- Job: one of two seals that close the slot in the top of a leg exerciser's rail and let a moving plate through.
- Slot: 26 mm wide, 675 mm long. Datum: the slot's centre line and the rail's top face.
- Holding groove on each side: a 3.4 mm round channel, centred 16.5 mm out and 3.5 mm down, which opens into the slot through a throat 1.8 mm high.
- The moving plate is 6 mm thick, on the centre line, and travels most of the length at up to 15 mm/s.
- In the slot runs a carriage nose 16 mm wide, its top 2.5 mm down, with corners rounded 3 mm.
- A block is screwed to each end of the rail. Beside the slot it reaches up to 3 mm under the rail's top face, and so covers most of the round channel's end.
- Nothing may stand above the rail's top face.
- Environment: drips, crumbs, wiping with cleaners.
- 3,000 a year.

The section is the same along the whole slot, so I extrude it in NBR and cut it to length. A 3.2 mm bead fills the round channel, and a blade 1.5 mm thick leaves it through the 1.8 mm throat. The lip is drawn in from the rail's end and needs no glue: the blocks on the rail's ends keep the plate from dragging it along.

The blade can't run straight across, because the carriage nose passes only 2.5 mm under the top face. It starts level, then rises steeply over the nose and ends level, 4 mm from the centre line. From there a soft edge 0.5 mm thick runs on to the centre line, where it meets its twin and closes the slot. Blades alone can't do that: if they stopped 2.4 mm from the centre line, to press on the 6 mm plate by 0.6 mm a side, they would leave a gap of 4.8 mm for drips and crumbs.

The plate folds the edges aside and is wiped on both sides. Only close before and behind it, where the edges part, does a small opening stay. I ask the plate's designer to round its edges by 1 mm, so that they don't cut the rubber. The length is 674.6 mm, which keeps the ends just inside the rail.

The edges need room above and below. The plate hinges in the nose and leans by more than 30 degrees as the leg bends: on the way out its underside presses the edges down, and on the way back its upper side lifts them. Each edge is 4 mm long, so it reaches up to 4 mm either way. Between the nose and the present top face there are only 2.5 mm, and in the nose's own slot only 0.25 mm beside the plate, where the edges would jam.

So I ask the rail's designer to raise the rail's top face by 6 mm, and the covers' designer to raise the covers over the rail's ends with it, while the grooves, the nose and the end blocks stay where they are. That makes 2.5 + 6 = 8.5 mm. The edges lie in the middle, and 8.5 / 2 - 4 = 0.25 mm stays free above and below. What the plate carries passes about 9 mm above the present top face at its lowest, and so still clears the new one by about 3 mm.

The lip is drawn for the raised rail and mustn't be fitted to the present one, where its blade would stand 2.5 mm above the top face. The price is a groove between each blade and the slot's wall, almost 9 mm deep, where crumbs gather and must be brushed out.

The part in OpenSCAD (millimetres):

```openscad
// Slot lip. x = 0 is the slot's centre line and y = 0 the middle of its length; the rail's present top face lies at z = 58, the raised one at 64.

$fn = 96;

foot_h = 8.5;
tray_wall = 2.5;
chassis_t = 3;
deck_z = foot_h + tray_wall + chassis_t;
rail_l = 675;
rail_h = 44;
rail_top = deck_z + rail_h;
slot_w = 26;
bead_x = 16.5;
bead_z = 54.5;
bead_d = 3.2;
lip_t = 1.5;
lip_gap = 8;  // the gap is from blade to blade; the soft edges close it
edge_t = 0.5;
rail_rise = 6;  // the rise is asked of the rail's designer
nose_top = rail_top - 2.5;
edge_z = (nose_top + rail_top + rail_rise) / 2;  // midway between the nose and the raised top face: the edges fold both ways

function heading(a, b) = atan2(b[1] - a[1], b[0] - a[0]);
function normal(angle) = [-sin(angle), cos(angle)];

// The path of [x, y, radius] corners moved to its left; rounded corners keep their centres.
function shifted(path, left) = [
    for (k = [0 : len(path) - 1])
        let (
            last = len(path) - 1,
            p = [path[k][0], path[k][1]],
            before = k == 0 ? heading(path[0], path[1]) : heading(path[k - 1], path[k]),
            after = k == last ? before : heading(path[k], path[k + 1]),
            turn = after - before,
            r = sign(turn) * path[k][2],
            centre = p + (normal(before) + normal(after)) * r / (1 + cos(turn)),
            steps = r == 0 ? 1 : ceil(abs(turn) * $fn / 360)
        )
        for (i = [0 : r == 0 ? 0 : steps])
            centre + normal(before + turn * i / steps) * (left - r)
];

// The section of a bent strip.
module strip(path, thickness) {
    right_side = shifted(path, -thickness / 2);
    polygon(concat(
        shifted(path, thickness / 2),
        [for (i = [len(right_side) - 1 : -1 : 0]) right_side[i]]
    ));
}

module lip_section() {
    strip([
        [bead_x, bead_z, 0],
        [slot_w / 2 - 1.5, bead_z, 3],
        [6, edge_z, 4],
        [lip_gap / 2, edge_z, 0]
    ], lip_t);

    // the soft edge, rooted 1 mm deep in the blade
    translate([0, edge_z - edge_t / 2])
        square([lip_gap / 2 + 1, edge_t]);

    translate([bead_x, bead_z])
        circle(d = bead_d);
}

rotate([90, 0, 0])
    linear_extrude(height = 2 * (rail_l / 2 - 0.2), center = true)
        lip_section();
```
